Please design the piece that carries a lift propeller on its motor. Crews change propellers in the field, and the piece must stay on the motor when they do.

Take the motor's top face as zero. That face is flat to 22 mm across. A 4 mm shaft end stands 3.5 mm proud of it, and two M3 threads, 6 mm deep, lie 12 mm apart. The propeller seats at 16 mm. Its hub is 20 mm across and 3 mm thick, with a 4 mm bore and two 3.1 mm holes 12 mm apart; it may sit at any angle to the motor. A 1.9 mm cap lies on top, and M3 x 12 screws are in stock.

Thrust is 43 N, torque peaks at 0.9 N m and speed reaches 6,900 rpm, outdoors. We need 240 a year.

The propeller must come off without loosening the hub, so there are two separate pairs of screws at right angles. One pair goes down into the motor from two 6.35 mm wide flutes with floors at 4.5 mm. An M3 x 10 screw there reaches 5.5 mm into the 6 mm thread. The propeller's pair has threads in the top face; its M3 x 12 screws enter 7.1 mm. All four screws must carry a locking patch, because the rotor's vibration would back plain ones out. A propeller screw that no longer drags as it is turned in is replaced.

At 0.9 N m each screw of a pair sees 0.9/0.012 = 75 N sideways, which is little for M3.

Everything that centres is round, so the hub is turned from 6061-T6 and the flutes and holes are milled afterwards. A 4.04 mm bore fits the shaft end, and a 3.96 mm spigot 2.5 mm high centres the propeller within its 3 mm thickness. The body is 17.5 mm across and the top face 19.5 mm, to support the propeller hub nearly to its edge, except over the flutes. A 23 mm collar lies just below it. Paint protects the outside, but the spigot, the bore, the threads, both end faces and the flutes' floors are masked: the spigot has only 0.02 mm of room all round in the propeller, and paint under a clamped face creeps and slackens the screws.

CAD program (CadQuery, mm):

```python
"""Prop hub."""

import cadquery as cq

MOTOR_SHAFT = 4
MOTOR_PILOT = 3.5
PILOT_BORE = (MOTOR_SHAFT + 0.04, MOTOR_PILOT + 1)
PROP_SCREWS = 12  # propeller and bell: bore 4, 2 x M3 at 12
HUB_D, HUB_H, HUB_COLLAR_D, HUB_COLLAR, HUB_SPIGOT = 17.5, 16, 23, (9.5, 13), 2.5
HUB_FLUTE, HUB_SEAT, HUB_TAP = 6.35, 4.5, 10  # two flutes for the screws that hold the hub to the bell
SIDES = (1, -1)

BELL_HOLES = [(side * PROP_SCREWS / 2, 0) for side in SIDES]
PROP_HOLES = [(0, side * PROP_SCREWS / 2) for side in SIDES]


def hub_profile():
    """Radius and height, from the spigot down."""
    top, (low, high), r, collar = HUB_H + HUB_SPIGOT, HUB_COLLAR, HUB_D / 2, HUB_COLLAR_D / 2
    spigot = MOTOR_SHAFT / 2 - 0.02
    return [(spigot - 0.3, top), (spigot, top - 0.3), (spigot, HUB_H), (r + 1, HUB_H), (collar, high), (collar, low + 1.5), (r, low), (r, 0)]


result = (
    cq.Workplane("XZ")
    .polyline([(0, HUB_H + HUB_SPIGOT), *hub_profile(), (0, 0)])
    .close()
    .revolve(360, (0, 0, 0), (0, 1, 0))
    .copyWorkplane(cq.Workplane("XY"))
    .circle(PILOT_BORE[0] / 2)
    .cutBlind(PILOT_BORE[1])
    .copyWorkplane(cq.Workplane("XY", origin=(0, 0, HUB_SEAT)))
    .pushPoints([(side * PROP_SCREWS, 0) for side in SIDES])
    .slot2D(PROP_SCREWS + HUB_FLUTE, HUB_FLUTE)
    .cutBlind(HUB_H)
    .copyWorkplane(cq.Workplane("XY"))
    .pushPoints(BELL_HOLES)
    .circle(1.6)
    .cutBlind(HUB_SEAT)
    .copyWorkplane(cq.Workplane("XY", origin=(0, 0, HUB_H)))
    .pushPoints(PROP_HOLES)
    .hole(3, HUB_TAP)
)
```
